A toy biped rolls its left foot with a servo that lies inside the foot. This shell houses the servo and hangs the foot in the leg. Datum: floor under the ankle axis; x outward, y rearward, z up, in mm; axis at z 13.3.
- Servo case: x −6.1 to 16.7, y −9.7 to 13, 12.2 thick about the axis. Lugs: x −10.85 to 21.45, y −5.4 to −2.9. It goes in from below.
- An 8.4 hub reaches the shaft from the front.
- Leg arms: inner faces y ±16.8; bridge 26 from the axis. Rear arm's bearing: 6.9 bore, to y 19.1, open below; the foot's pivot slides up into it, then a cover closes it.
- Three 0.8 wires leave the servo at x −6.1, y 9 and must pass through that bearing; their plug is 5.6 × 3.2.
- Sole: x −13 to 29.3, y −31.5 to 24.5, corners 8 and 6, top z 3. Its catch ledges lie at y −17 and 11.5 on both sides, undersides z 1.3, tips 2.9 from the edge, each on a spring bar that gives way as its hook passes. The sole's ribs hold the servo up at z 7.2.
- Robot's weight 1.9 N, torque 0.10 N m; 60,000 yearly.

The leg leaves 33.6 mm between its arms, so the housing is 32.8 mm long. Its top is at z 22.3. The outer corner then swings √(23.4² + 9²) = 25.1 mm from the axis and passes under the bridge.

I mould it in ABS with about 1.4 mm walls and three slides. The housing's inner heel corner is solid, about 3 × 7 mm up to the roof, because it carries a hook; expect a sink mark there and a longer cooling time. Ribs hanging from the roof form a slot 2.6 mm wide for each 2.5 mm lug, so the servo needs no screws. The 9 mm front slot runs down to the open underside, because the shaft has to enter from below.

The rear pivot is a stub, 6.6 mm outside and 4.4 inside, so the three wires pass through it. Half the robot's 1.9 N on 6.6 × 2.1 mm is only 0.07 MPa. A 1.2 mm slit under the stub lets the wires be laid in one by one, and the plug passes a 10 × 3.8 mm window behind the housing. Four hooks, 4 mm wide, reach down to the sole's ledges.

CAD program (FreeCAD, mm):

```python
"""Left foot shell."""

import math

import FreeCAD as App
import Part
from FreeCAD import Vector

DRAFT = 0.5  # ribs, bosses and pockets
SKIN_DRAFT = 1
RIB = 1.2
PLAY = 0.1  # a side, between mouldings
FREE = 0.15  # a side in a bearing, and behind a barb
ANKLE_Z = 13.3  # ankle axis over the floor
SERVO_L, SERVO_W, SERVO_AXIS = 22.8, 12.2, 6.1  # case; output from its nearer end
SERVO_LUG_T = 2.5
SERVO_LONG = SERVO_L - SERVO_AXIS
FORK_IN = 16.8
STUB_D, STUB_BORE, STUB_END, STUB_SLIT = 6.6, 4.4, 18.9, 1.2  # the lead is laid in by the slit
FOOT_XS, FOOT_YS, TOE_R, HEEL_R = (-13, 29.3), (-31.5, 24.5), 8, 6
SOLE_H = 3
FLANGE_TOP = 5.3
FOOT_WALL = 1.4
FLANGE_EDGE_R = 1.2
HOUSING_XS, HOUSING_Y, HOUSING_TOP, HOUSING_FRONT_R, HOUSING_REAR_R = (-12.6, 23.4), 16.4, 22.3, 7, 3.5
DISH_XS, DISH_Y, DISH_Z, DISH_R, DISH_SLOPE = (-8.6, 19.4), -10, 20.6, 7, 30
SHAFT_SLOT, HEEL_WINDOW = 9, (10, 3.8)  # the lead's plug goes through the window
ANKLE_SERVO_Y = -2.9  # rear face of the servo's lugs
ROOF_Z, CRADLE_Z = ANKLE_Z + SERVO_W / 2 + PLAY, ANKLE_Z - SERVO_W / 2
CLIP_YS = (-17, 11.5)
CLIP_W = 4
CLIP_T = 1.4
CLIP_BARB = 0.6
CLIP_LOW = 0.25
CLIP_FACE = RIB + FREE + CLIP_T  # from the foot's edge
CLIP_TIP = CLIP_FACE + CLIP_BARB
LEDGE_Z = 1.3


def about(middle, size):
    return middle - size / 2, middle + size / 2


def area(z, xs, ys, r=0, r_far=None):
    """The outline of a rectangle between two x and two y; r rounds its near corners and r_far the others."""
    (x0, x1), (y0, y1) = xs, ys
    if not r:
        return Part.makePolygon([Vector(x0, y0, z), Vector(x1, y0, z), Vector(x1, y1, z), Vector(x0, y1, z), Vector(x0, y0, z)])
    far = r if r_far is None else r_far
    up = Vector(0, 0, 1)
    arcs = [
        Part.makeCircle(r, Vector(x0 + r, y0 + r, z), up, 180, 270),
        Part.makeCircle(r, Vector(x1 - r, y0 + r, z), up, 270, 360),
        Part.makeCircle(far, Vector(x1 - far, y1 - far, z), up, 0, 90),
        Part.makeCircle(far, Vector(x0 + far, y1 - far, z), up, 90, 180),
    ]
    edges = []
    for arc, following in zip(arcs, arcs[1:] + arcs[:1]):
        edges += [arc, Part.makeLine(arc.Vertexes[-1].Point, following.Vertexes[0].Point)]
    return Part.Wire(edges)


def grown(span, by):
    return span[0] - by, span[1] + by


def block(z, height, xs, ys, r=0, r_far=None, draft=0):
    """A block from z, upwards or (height < 0) downwards, that narrows by the draft."""
    base = area(z, xs, ys, r, r_far)
    if not draft:
        return Part.Face(base).extrude(Vector(0, 0, height))
    inset = abs(height) * math.tan(math.radians(draft))
    far = r if r_far is None else r_far
    end = area(z + height, grown(xs, -inset), grown(ys, -inset), r - inset if r else 0, far - inset if far else 0)
    return Part.makeLoft([base, end], True, True)


PLATE_Z = FLANGE_TOP - FOOT_WALL
CLIPS = [(edge, inward, y) for edge, inward in zip(FOOT_XS, (1, -1)) for y in CLIP_YS]


def foot_outline(inset=0):
    return grown(FOOT_XS, -inset), grown(FOOT_YS, -inset), TOE_R - inset, HEEL_R - inset


def housing_outline(inset=0):
    return grown(HOUSING_XS, -inset), (inset - HOUSING_Y, HOUSING_Y - inset), HOUSING_FRONT_R - inset, HOUSING_REAR_R - inset


def shaft_slot():
    r = SHAFT_SLOT / 2
    left, right = Vector(-r, -FORK_IN, ANKLE_Z), Vector(r, -FORK_IN, ANKLE_Z)
    arch = Part.Arc(left, Vector(0, -FORK_IN, ANKLE_Z + r), right).toShape()
    sides = Part.makePolygon([right, Vector(r + PLAY, -FORK_IN, PLATE_Z), Vector(-r - PLAY, -FORK_IN, PLATE_Z), left])
    profile = Part.Face(Part.Wire([arch] + sides.Edges))
    return profile.extrude(Vector(0, FORK_IN - HOUSING_Y + FOOT_WALL + 1, 0))


def heel_window():
    return block(PLATE_Z, FOOT_WALL, about(0, HEEL_WINDOW[0]), (HOUSING_Y, HOUSING_Y + HEEL_WINDOW[1]))


def stub_bore():
    depth = STUB_END - HOUSING_Y + FOOT_WALL + 0.5
    r = STUB_BORE / 2
    return Part.makeCone(r, r - depth * math.tan(math.radians(DRAFT)), depth, Vector(0, STUB_END, ANKLE_Z), Vector(0, -1, 0))


def stub_slit():
    return block(PLATE_Z, ANKLE_Z - PLATE_Z - STUB_BORE / 4, about(0, STUB_SLIT), (HOUSING_Y - FOOT_WALL - 1, STUB_END + 1))


def housing_room():
    """The servo's pocket: it follows the dish in the top, and ribs make a slot for each lug."""
    lug = (ANKLE_SERVO_Y - SERVO_LUG_T - PLAY / 2, ANKLE_SERVO_Y + PLAY / 2)
    inner, outer = (HOUSING_XS[0], -SERVO_AXIS - PLAY), (SERVO_LONG + PLAY, HOUSING_XS[1])
    ribs = [(xs, ys) for xs in (inner, outer) for ys in ((lug[0] - FOOT_WALL, lug[0]), (lug[1], lug[1] + FOOT_WALL))]
    ribs.append(((outer[0], outer[0] + FOOT_WALL), (lug[1], HOUSING_Y)))
    roof = HOUSING_TOP - FOOT_WALL
    room = block(PLATE_Z, roof - PLATE_Z, *housing_outline(FOOT_WALL - 0.05), draft=SKIN_DRAFT)
    room = room.cut(block(roof, ROOF_Z - roof, grown(DISH_XS, 0.6), (DISH_Y - 0.6, 2 * HOUSING_Y), DISH_R + 0.6, draft=DISH_SLOPE))
    for xs, ys in ribs:
        room = room.cut(block(roof, CRADLE_Z - roof, xs, ys, draft=DRAFT))
    corner = (FOOT_XS[0], FOOT_XS[0] + CLIP_TIP + 2 * PLAY), (CLIP_YS[1] - CLIP_W / 2 - 2 * PLAY, HOUSING_Y)  # carries the inner heel clip
    return room.cut(block(roof, PLATE_Z - roof, *corner, draft=DRAFT))


def edges_at(shape, z):
    return [e for e in shape.Edges if abs(e.CenterOfMass.z - z) < 1e-6]


def make_left_foot_shell():
    shell = block(FLANGE_TOP, HOUSING_TOP - FLANGE_TOP, *housing_outline(), draft=SKIN_DRAFT)
    shell = shell.cut(block(HOUSING_TOP, DISH_Z - HOUSING_TOP, DISH_XS, (DISH_Y, 2 * HOUSING_Y), DISH_R, draft=DISH_SLOPE))
    shell = shell.makeFillet(0.7, edges_at(shell, HOUSING_TOP))

    flange = block(SOLE_H, FLANGE_TOP - SOLE_H, *foot_outline(), draft=SKIN_DRAFT)
    flange = flange.makeFillet(FLANGE_EDGE_R, edges_at(flange, FLANGE_TOP))
    base = block(SOLE_H, FLANGE_TOP - SOLE_H, *housing_outline())

    stub = Part.makeCylinder(STUB_D / 2, STUB_END - HOUSING_Y + 1, Vector(0, STUB_END, ANKLE_Z), Vector(0, -1, 0))
    stub = stub.makeChamfer(0.2, [e for e in stub.Edges if abs(e.CenterOfMass.y - STUB_END) < 1e-6])

    for body in (flange, base, stub):
        shell = shell.fuse(body).removeSplitter()

    shell = shell.cut(block(SOLE_H, PLATE_Z - SOLE_H, *foot_outline(RIB)))
    for tool in (housing_room(), shaft_slot(), stub_bore(), stub_slit(), heel_window()):
        shell = shell.cut(tool)

    for edge, inward, y in CLIPS:
        back, catch_z = CLIP_FACE - CLIP_T, LEDGE_Z - FREE
        clip = [(RIB / 2, PLATE_Z), (RIB / 2, SOLE_H), (back, SOLE_H), (back + 0.05, CLIP_LOW), (CLIP_FACE, CLIP_LOW), (CLIP_TIP, catch_z - 0.2), (CLIP_TIP, catch_z),
                (CLIP_FACE, catch_z), (CLIP_FACE, SOLE_H), (CLIP_TIP, SOLE_H), (CLIP_TIP, PLATE_Z)]
        points = [Vector(edge + inward * u, y - CLIP_W / 2, z) for u, z in clip]
        profile = Part.Face(Part.makePolygon(points + points[:1]))
        shell = shell.fuse(profile.extrude(Vector(0, CLIP_W, 0)))
    return shell.removeSplitter()


result = make_left_foot_shell()
Part.show(result)
```
